A small drone holds its position by watching the ground with a camera in its belly. This part keeps rain and dust off that camera.

Measured from the aircraft's centre line and, lengthwise, from the lens axis:

- The lens axis is 16.5 mm from the centre line. The lens looks down through a 10 mm hole, and its tip ends 0.3 mm above the recess's ceiling.
- The recess is 2.5 mm deep. It ends 26.5 mm from the centre line and 9.5 mm before and behind the lens, with 3 mm corner radii.
- Toward the centre line, another sensor's window begins 7.7 mm from the centre line and runs inward.
- The camera works in visible light.
- The belly stands 8 mm above the ground, where grit and stalks touch it.
- 300 are needed a year.

Visible light asks for a clear pane, and the recess gives it 2.5 mm of depth. I use 1 mm acrylic, bonded to the ceiling. Its outer face then lies 1.5 mm inside the belly, so the aircraft can slide on flat ground without scratching it.

The pane is 17.9 × 18.4 mm. That leaves 0.3 mm to the recess's sides, and 0.6 mm to the neighbouring window for adhesive. Its two outer corners need a radius to enter the recess; I give all four 2.7 mm, so it can be fitted either way round.

Round the 10 mm hole, the narrowest bond is 3.2 mm wide, on the side of the other window. That seals without screws, which would take room from the view.

The outline is flat and small, so a laser cuts it from sheet with no tool to pay for.

The model, in CadQuery:

```python
"""Camera window. Clear, for the downward camera.

x = 0 is the aircraft's centre line; y = 0 lies 15.5 mm ahead of the lens axis, and y points to the tail.
z = 0 is the pane's outer face, and z points up.
"""

import cadquery as cq

BAY_Y = (6, 25)
BAY_HALF = 26.5
PANE_T = 1
PANE_SEAM = 8

start = PANE_SEAM
end = BAY_HALF

result = (
    cq.Workplane("XY", origin=((start + end) / 2, sum(BAY_Y) / 2, 0))
    .rect(end - start - 2 * 0.3, BAY_Y[1] - BAY_Y[0] - 2 * 0.3)
    .extrude(PANE_T)
    .edges("|Z")
    .fillet(2.7)
)
```
